Rear half of a toy robot's pelvis. Datum: X from the middle, Y above the floor, Z forward from the seam with the front half.
- Front half: 4 mm screw bosses ending at Z 7.5, at X ±15.3, Y 47.3 and X 0, Y 18.6. Screws are 2 x 16.
- Hip journals, axis Y 28.5, Z 12: 14 mm across at X 15.5 to 17.8, and 6.6 mm at X 4 to 5.2. The front half holds them in slots open to the rear; this part closes the slots.
- Each hip has a centring spring, 4 mm across, rear end at X 11.9, Y 39.5, Z 7, pushing up to 2.8 N. Its lever, flat 6.4 mm behind the axis, must stop after 10 degrees. The lever spans X 8.7 to 15.1 and Y 36.1 to 41.9, and a slot 1.8 mm wide at X 11.9 lets the spring's seat into it.
- Torso: edge at Y 55.2. At X ±22.2, Y 66 it clamps whatever fills Z 0 to -2.4, between a 4.2 mm socket with its floor at Z -3.2 and a 4 mm boss ending at Z 6.
- Leads pass up the middle.
- Legs fill X beyond 18.2 up to Y 40, and round off above that to Y 48.
- A 250 g toy falls 0.8 m.
- 100,000 a year.

This half has to shut two hips and carry the torso, so most of its work stands forward of the seam. I mould it in ABS, with a 2.3 mm wall that thins to 1.45 mm under the sunk panels; the fall is still to be tested.

Tongues close the bearing slots. The outer ones end at Z 4.9 and the inner ribs at Z 8.6, which leaves under 0.1 mm to the journals. A 1.2 mm blade backs each spring at Z 7, and a pip on it enters the coil so that the spring can't wander. A rib with a face sloped at 10 degrees meets the lever flat.

The front bosses end deep inside, so 6.2 mm screw sleeves reach forward to them and locate on their last millimetre. The screw heads seat at Z -2.8, which puts 5.7 mm of a 16 mm screw into each boss.

Two lugs rise into the torso and are clamped by its own screws, so the waist needs none. A notch 10 mm wide passes the leads. Everything draws along Z.

CAD program (CadQuery, mm):

```python
"""Pelvis rear."""

import math
import cadquery as cq

WALL = 2.3
DRAFT = 0.75  # bosses and ribs
SHUT_DRAFT = 3  # windows and notches
PAST = 1.0  # skins run this far past the seam
FAR = 45  # beyond every shell
RECESS = 0.85  # shallow panels in the skin
CLEAR_D = 2.3
BOSS_D, SOCKET_D, SOCKET_DEPTH, WELL_D, TUBE_D, WELL_FLOOR = 4.0, 4.2, 1.0, 4.2, 6.2, 1.2
LUG_T, LUG_D = 2.4, 8
WAIST_Y = 55.2
WAIST_SCREWS = [(22.2, 66), (-22.2, 66)]
TORSO_SEAT = -3.2
CHEST_SEAT = 6
PELVIS = [(58, 30, 9.2), (48, 29.5, 9.2), (38, 28.4, 9.2), (29, 27, 9.1), (21.5, 24.9, 8.8), (16.5, 21, 8), (13.6, 15.5, 6.6), (12, 9.5, 4.8), (11, 4, 2.5)]
BELT_HALF, PELVIS_HALF = 26.6, 17.8
PELVIS_PROFILE = [(13, 12), (PELVIS_HALF, 13.6), (PELVIS_HALF, 48.5, 8.5), (30, 48.5), (30, 50.3), (22, 58.3)]
PELVIS_PANEL = [(8.6, 25.8, 3.5), (9.4, 7)]
PELVIS_FLANK = [(12.4, 7), (23, 7), (23, 36.9), (12.4, 30, 1)]
PELVIS_SCREWS, PELVIS_WELL, PELVIS_SEAT = [(15.3, 47.3), (-15.3, 47.3), (0, 18.6)], -1.6, 7.5
HIP_AT = (-12, 28.5)
HIP_RANGE = 10
SPIGOT_D = 14
SPIGOT_END_D = 6.6
SPIGOT_WALL = 1.4
SPIGOT_FLANGE_X = 15.1
SPIGOT_NECK_X = 8.7
HIP_RIB_X = (4, 5.2)
SPRING_D = 4
SPRING_L = 10
SPRING_R = 11
SPRING_X, SPRING_Y = (SPIGOT_FLANGE_X + SPIGOT_NECK_X) / 2, HIP_AT[1] + SPRING_R
LEVER_HALF = SPRING_L / 2 + SPIGOT_WALL
BLADE_T = 1.2
RUN = 0.15


def toward(at, distance, angle):
    return at[0] + distance * math.cos(math.radians(angle)), at[1] + distance * math.sin(math.radians(angle))


def slope(degrees):
    return math.tan(math.radians(degrees))


def ease(t):
    return t * t * (3 - 2 * t)


def blend(rows, steps):
    """More rows, steps to each interval, on a cubic spline through the given ones."""
    n, columns = len(rows), []
    for p in zip(*rows):
        d = [0.0] * n
        for i in list(range(n)) * 20:
            if 0 < i < n - 1:
                d[i] = (3 * (p[i + 1] - p[i - 1]) - d[i - 1] - d[i + 1]) / 4
            else:
                j = 1 if i == 0 else n - 2
                d[i] = (3 * (p[j] - p[i]) * (j - i) - d[j]) / 2
        spots = [(k // steps, (k // steps + 1) % n, k % steps / steps) for k in range((n - 1) * steps + 1)]
        columns.append([p[i] + (p[j] - p[i]) * ease(t) + t * (1 - t) * ((1 - t) * d[i] - t * d[j]) for i, j, t in spots])
    return list(zip(*columns))


def arch(fullness, depth, count, lean):
    """A half section as (across from -1 to 1, height over the seam). A fullness of 2 is an ellipse, 4 nearly square."""
    points = []
    for k in range(count + 1):
        c, s = -math.cos(math.pi * k / count), abs(math.sin(math.pi * k / count))
        r = (abs(c) ** fullness + s**fullness) ** (-1 / fullness)
        points.append((c * r * (1 - lean * s * r), (depth + PAST) * s * r - PAST))
    return points


def both_sides(half):
    """A symmetric outline from its right half."""
    return half + [(-p[0], *p[1:]) for p in half[::-1]]


def outline(points, z, grow=0.0):
    """A closed wire at height z through corners (x, y, radius), grown outward."""
    corners = [cq.Vector(p[0], p[1], z) for p in points]
    turn = math.copysign(1, sum(a.cross(b).z for a, b in zip(corners, corners[1:] + corners[:1])))
    spans = []
    for i, corner in enumerate(corners):
        a = (corner - corners[i - 1]).normalized()
        b = (corners[(i + 1) % len(corners)] - corner).normalized()
        p = corner + cq.Vector(a.y + b.y, -a.x - b.x, 0) * (turn * grow / (1 + a.dot(b)))
        if len(points[i]) < 3:
            spans.append([p])
            continue
        radius = max(points[i][2] + grow * turn * math.copysign(1, a.cross(b).z), 0.2)
        half = math.acos(a.dot(b)) / 2
        spans.append([
            p - a * (radius * math.tan(half)),
            p + (b - a).normalized() * (radius * (1 / math.cos(half) - 1)),
            p + b * (radius * math.tan(half)),
        ])
    edges = []
    for span, following in zip(spans, spans[1:] + spans[:1]):
        if len(span) == 3:
            edges.append(cq.Edge.makeThreePointArc(*span))
        edges.append(cq.Edge.makeLine(span[-1], following[0]))
    return cq.Wire.assembleEdges(edges)


def prism(points, start, end, draft=DRAFT, grow=0.0):
    """An outline drawn from start to end along Z, widening by the draft."""
    wires = [outline(points, start, grow), outline(points, end, grow + abs(end - start) * slope(draft))]
    return cq.Workplane(obj=cq.Solid.makeLoft(wires, True))


def box(x0, x1, y0, y1):
    return [(x0, y0), (x1, y0), (x1, y1), (x0, y1)]


def pin(at, d, start, end, draft=DRAFT):
    """A round boss or hole along Z, d across at its start, widening by the draft."""
    plane, length = cq.Plane((*at, start), (0, -1, 0), (0, 0, end - start)), abs(end - start)
    if draft:
        solid = cq.Solid.makeCone(d / 2, d / 2 + length * slope(draft), length)
    else:
        solid = cq.Solid.makeCylinder(d / 2, length)
    return cq.Workplane(obj=solid.moved(plane.location))


def crosswise(points):
    """A prism along X whose outline is given in Z and Y."""
    return cq.Workplane("ZY").polyline(points).close().extrude(FAR, both=True)


def sleeve(at, seat):
    """It reaches past the seam to the short boss of a deep shell."""
    return pin(at, TUBE_D, seat + SOCKET_DEPTH, 0)


def sleeve_bore(at, seat, end):
    return pin(at, SOCKET_D, seat, seat + SOCKET_DEPTH, 8).union(pin(at, CLEAR_D, end, seat, 0.5))


def well(at, seat):
    return pin(at, WELL_D, seat - WELL_FLOOR, -FAR).union(pin(at, CLEAR_D, seat, seat - WELL_FLOOR, 0))


def lug(at, root):
    """A tongue on the seam with a sleeve: a torso screw clamps it between its socket in the back and its boss in the chest."""
    r = LUG_D / 2
    tongue = [*root, (at[0] + r, at[1] - r / 2), (at[0] + r, at[1] + r, r - 0.3), (at[0] - r, at[1] + r, r - 0.3)]
    return (
        prism(tongue, 0, -LUG_T, 0)
        .union(sleeve(at, CHEST_SEAT))
        .union(pin(at, BOSS_D, TORSO_SEAT, -LUG_T))
    )


def pelvis_loft(inset=0.0):
    """The solid through the sections of the pelvis, moved in by inset."""
    grid = [[cq.Vector(c * BELT_HALF, y, -h) for c, h in arch(3, depth, 28, 0.02)] for y, _, depth in blend(PELVIS, 2)]
    rows, count = len(grid), len(grid[0])

    def normal(i, j):
        across = grid[i][min(j + 1, count - 1)] - grid[i][max(j - 1, 0)]
        along = grid[min(i + 1, rows - 1)][j] - grid[max(i - 1, 0)][j]
        return across.cross(along).normalized()

    wires = []
    for i, section in enumerate(grid):
        points = [p - normal(i, j) * inset for j, p in enumerate(section)]
        if i in (0, rows - 1):  # the ends stay flat
            level = sum(p.y for p in points) / count
            points = [cq.Vector(p.x, level, p.z) for p in points]
        curve = cq.Edge.makeSpline(points, parameters=[float(k) for k in range(count)])
        wires.append(cq.Wire.assembleEdges([curve, cq.Edge.makeLine(curve.endPoint(), curve.startPoint())]))
    return cq.Workplane(obj=cq.Solid.makeLoft(wires))


def pelvis(inset=0.0):
    level = WAIST_Y - inset
    edge = level - FAR * slope(1)
    above_waist = crosswise([(-FAR, edge), (0, level), (FAR, edge), (FAR, level + 20), (-FAR, level + 20)])
    profile = prism(both_sides(PELVIS_PROFILE), 2, -35, -DRAFT, -inset)
    return pelvis_loft(inset).intersect(profile).cut(above_waist)


def hip_stop(reach):
    """A rib that the spigot's lever meets flat at the end of its swing."""
    face = toward((-HIP_AT[0], HIP_AT[1]), LEVER_HALF, 180 + HIP_RANGE)
    low, high = (toward(face, r, 90 + HIP_RANGE) for r in (8, 16))
    rib = prism(box(SPIGOT_NECK_X, reach, SPRING_Y - 0.6, SPRING_Y + 0.6), face[0], -FAR, 0.5)
    return rib.intersect(crosswise([low, high, (-FAR, high[1]), (-FAR, low[1])]))


def hip_fittings():
    """The tongue that closes the inner bearing, and the blade on which the spring bears, with a pip that enters it."""
    depth, y = -HIP_AT[0], HIP_AT[1]
    r, tip = (SPIGOT_END_D + RUN) / 2, depth - SPRING_L / 2
    rib = prism(box(*HIP_RIB_X, y - r, y + r), depth - r, -FAR, 0.5)
    blade = prism(box(SPRING_X - BLADE_T / 2, SPRING_X + BLADE_T / 2, SPRING_Y - SPRING_D / 2 - 0.8, SPRING_Y + SPRING_D / 2), tip, -FAR, 0.5)
    pip = pin((SPRING_X, SPRING_Y), BLADE_T - 0.15, tip + 2.4, tip, 0.5)
    return [rib, blade.union(pip)]


past_seam = cq.Workplane("XY").box(400, 400, 100, centered=(True, True, False))

# skin, with its shallow panels
shell = pelvis().cut(past_seam)
recess_floor = pelvis_loft(RECESS)
panel = prism(both_sides(PELVIS_PANEL), -3.5, -10, 28, -2.7)
flank = prism(PELVIS_FLANK, -3.5, -10, 28, -2.7)
for recess in (panel, flank, flank.mirror("YZ")):
    shell = shell.cut(recess.cut(recess_floor))

waist_lug = lug(WAIST_SCREWS[0], [(11, WAIST_Y - 1), (19.6, WAIST_Y - 1)])
key = prism(box(12.2, 14.2, WAIST_Y - 1, WAIST_Y + 2.4), -0.5, -8.3, -DRAFT)  # keys into the back
for shape in (waist_lug, key):
    shell = shell.union(shape).union(shape.mirror("YZ"))

# room inside, around the screw tubes and the hip fittings
room = pelvis(WALL)
for at in PELVIS_SCREWS:
    room = room.cut(pin(at, TUBE_D, PELVIS_SEAT + SOCKET_DEPTH, -FAR))
for shape in (*hip_fittings(), hip_stop(PELVIS_HALF - 1)):
    room = room.cut(shape).cut(shape.mirror("YZ"))
shell = shell.cut(room)

# what the rear half has past the seam: screw sleeves, spring blades, stops, and the tongues that close the hip bearings
for at in PELVIS_SCREWS:
    shell = shell.union(sleeve(at, PELVIS_SEAT))
r = (SPIGOT_D + RUN) / 2
tongue = prism(box(PELVIS_HALF - WALL + 0.05, PELVIS_HALF - 0.1, HIP_AT[1] - r, HIP_AT[1] + r), 0, -HIP_AT[0] - r, -DRAFT)
fittings = [shape.intersect(past_seam) for shape in (*hip_fittings(), hip_stop(SPIGOT_FLANGE_X))]
for shape in (tongue, *fittings):
    shell = shell.union(shape).union(shape.mirror("YZ"))

# wire way and screw holes
shell = shell.cut(prism(box(-5, 5, WAIST_Y - 3, WAIST_Y + 1), -4, 0.5, SHUT_DRAFT))
for at in PELVIS_SCREWS:
    shell = shell.cut(sleeve_bore(at, PELVIS_SEAT, PELVIS_WELL))
for at in WAIST_SCREWS:
    shell = shell.cut(sleeve_bore(at, CHEST_SEAT, TORSO_SEAT))
for at in PELVIS_SCREWS:
    shell = shell.cut(well(at, PELVIS_WELL))

result = shell
```
